The motor bracket of our survey boat is steadied by hand-turned M12 screws that press on a painted aluminium board. A bare screw end would dig in, so I want a pad on it.

The screw ends in a spigot 5.94 mm in diameter and 5 mm long, behind which is a 12 mm shoulder. The pad may turn with the screw. Hand force gives up to 900 N along the axis.

Between the board and the face of the screw's nut there are 16 mm, and the screw must be able to back off 7 mm with the pad still on it. The place is splashed with fresh and brackish water. Quantity: 48 a year, four on each boat.

Backing off 7 mm in a 16 mm gap leaves 9 mm for the pad, so I make it 8 mm thick.

Its flat face is 20 mm across with a 6 mm bore. That is 286 mm², and 900 N press on the paint with 3.1 MPa. The bore is 0.06 mm over the spigot, a gap that suits retaining compound, so nothing loose can fall in the water. The spigot reaches 5 mm in and stays 3 mm short of the board.

The screw's shoulder, not the glue, carries the load. Over the last 4 mm the pad tapers at 45 degrees to 12 mm, the shoulder's own diameter, where the pressure is about 11 MPa.

It is turned from 6061-T6 bar with the bore reamed.

The model, in CadQuery:

```python
"""Clamp pad."""

import cadquery as cq

TIP_D = 6
CLAMP_PAD_D = 20
CLAMP_PAD_T = 8
CLAMP_PAD_CONE = 4

r = CLAMP_PAD_D / 2
result = (
    cq.Workplane("XY")
    .circle(r)
    .circle(TIP_D / 2)
    .extrude(CLAMP_PAD_T)
    .faces(">Z")
    .edges(cq.selectors.RadiusNthSelector(-1))
    .chamfer(CLAMP_PAD_CONE)
)
```
